Ripe tomatoes of 50 to 70 mm are held between two hard plastic cups with up to 10 N, and must come away without bruises. This part lines one cup. The cup's hollow is part of a sphere of 41.8 mm radius; it ends in a flat rim, 40.3 mm inside and 48.5 mm outside, which lies 36.6 mm from the sphere's centre. The fruit is twisted off its stalk, so it mustn't slip, and juice, damp and sunlight reach the surface. Forty are needed a year.

Soft contact over a large area is what saves the fruit. The pad's inner face is part of a sphere of 40 mm radius. A 58 mm tomato rests in it as gently as a 210 mm ball would on a flat pad, because the curvatures nearly match, and the largest fruit still reaches the bottom.

EPDM grips damp skin and stands sunlight. It is 1.8 mm thick, so its back fits the cup's 41.8 mm hollow exactly and is glued there.

The hard rim is the likeliest place for a bruise. So the pad runs out over it and ends in a round lip of 2 mm radius, which stands 3 mm above the plastic.

The shape has no undercut along its axis, so a plain two-part press mould makes it. Cutting it from sheet would give neither the sphere nor the lip.

CAD program (FreeCAD, mm):

```python
"""Finger pad. It lines the whole cup, and ends in a round lip over the cup's rim."""

import math
import FreeCAD as App
import Part
from FreeCAD import Vector

CUP_R = 40
CUP_ARC = 32
PAD_T = 1.8
PAD_LIP = 2
on_cup = lambda r, angle: Vector(r * math.sin(math.radians(angle)), 0, r * math.cos(math.radians(angle)))
LIP_AT = on_cup(CUP_R + PAD_LIP, CUP_ARC)
CUP_EDGE = (LIP_AT.x + PAD_LIP, LIP_AT.z + 1)  # radius and level of the hard rim, behind the rubber lip

back, (rim, level) = CUP_R + PAD_T, CUP_EDGE
heel = Vector(math.sqrt(back ** 2 - level ** 2), 0, level)
heel_angle = math.degrees(math.acos(level / back))

front_top = Vector(0, 0, CUP_R)
back_top = Vector(0, 0, back)
lip_start = on_cup(CUP_R, CUP_ARC)
lip_end = Vector(rim, 0, LIP_AT.z)
rim_top = Vector(rim, 0, level)

profile = Part.Wire([
    Part.Arc(front_top, on_cup(CUP_R, CUP_ARC / 2), lip_start).toShape(),
    Part.Arc(lip_start, LIP_AT - Vector(0, 0, PAD_LIP), lip_end).toShape(),
    Part.LineSegment(lip_end, rim_top).toShape(),
    Part.LineSegment(rim_top, heel).toShape(),
    Part.Arc(heel, on_cup(back, heel_angle / 2), back_top).toShape(),
    Part.LineSegment(back_top, front_top).toShape(),
])

result = Part.Face(profile).revolve(Vector(0, 0, 0), Vector(0, 0, 1), 360)
Part.show(result)
```
